Installers read the wiring order from the side of the jack while they punch wires, so each side needs a printed field. Measure x rearward from the port's front face and z up from the nose's underside, in mm.

The side is flat but made of two plastic pieces. The lower one spans x 9.8 to 29.9 and z -1.8 to 5.3; its bottom edge slopes from z 0 at x 9.8 to z -1.8 at x 17. The other piece lies above z 5.45 and behind x 30, reaching z 6.4 and x 31.3. Snap openings between x 17.5 and 29.9 should be covered.

Centre the field at x 21.5, z 2.3. The next jack's side is 1.9 away. Indoor use, -10 to 60 °C. With two on every jack, that makes 4,000,000 a year.

Print on a separate film can change without touching a mould, so I use adhesive PET, printed and die cut on the roll. At 0.1 thick, it takes almost nothing from the 1.9 between jacks.

The field is 19.6 x 7.1. Centred as asked, it ends at x 31.3 and z 5.85, so it crosses both seams and covers the snap openings. Corners of 0.6 radius are less easily caught and peeled than square ones.

The size has a price: at the lower front corner about 0.6 of film hangs past the sloping edge. Adhesion there has to be tested; if it lifts, that corner must be cut back.

The part in CadQuery (millimetres):

```python
"""Label, drawn flat with its centre at the origin: X runs along the jack's x, Y along the jack's z, and Z outward from the adhesive face."""

import cadquery as cq

LABEL_L = 19.6
LABEL_H = 7.1
LABEL_T = 0.1
LABEL_R = 0.6

result = (
    cq.Workplane("XY")
    .rect(LABEL_L, LABEL_H)
    .extrude(LABEL_T)
    .edges("|Z")
    .fillet(LABEL_R)
)
```
